Each front wing of a drone slides into the hull on a carbon tube, 27.8 mm outside and 22.1 mm inside, and a single M6 × 25 screw keeps it from sliding out again. The screw comes from below, square to the tube's axis, with its head seated 17.3 mm from that axis, and passes through a 6.6 mm hole in the tube. This part sits inside the tube at that hole and gives the screw its hold. The pull along the wing is about 100 N, and the screw is undone whenever the aircraft is packed. It is pushed some 140 mm into the tube before the rest of the spar is fitted. Two per aircraft make 100 a year.

A thread in a thin carbon wall wouldn't last, and tightening a screw across an empty tube would crush it. A solid aluminium plug answers both.

It is turned from 6061-T6 bar to 22.0 mm, which leaves a thin glue line in the 22.1 mm bore, and is 24 mm long. Less the chamfers and the screw's holes, that gives about 1,480 mm² of bond, so 100 N shears it by only 0.07 MPa. Chamfers of 0.8 mm on both ends help it past the glue as it is pushed in.

One M6 thread is tapped right across the middle. From its head seat the screw reaches almost 8 mm past the axis, so about 18 mm of thread engages, three diameters, which suits a screw that is undone often. Because the thread goes right through, the plug can be fitted with either end of it facing the screw.

The model, in CadQuery:

```python
"""Front joiner plug, about its middle: z runs along the tube, and the screw along y."""

import cadquery as cq

BOND = 0.1
FRONT = dict(tubes=[(27.8, 22.1, 290, 1000), (22, 18.1, 450, 1230), (18, 14, 1110, 1570)])
PLUG_LENGTH = 24
PLUG_CHAMFER = 0.8

plug = (
    cq.Workplane("XY")
    .workplane(offset=-PLUG_LENGTH / 2)
    .circle(FRONT["tubes"][0][1] / 2 - BOND / 2)
    .extrude(PLUG_LENGTH)
    .edges("%CIRCLE")
    .chamfer(PLUG_CHAMFER)
    .cut(cq.Workplane("XZ").circle(3).extrude(30, both=True))
)

result = plug
```
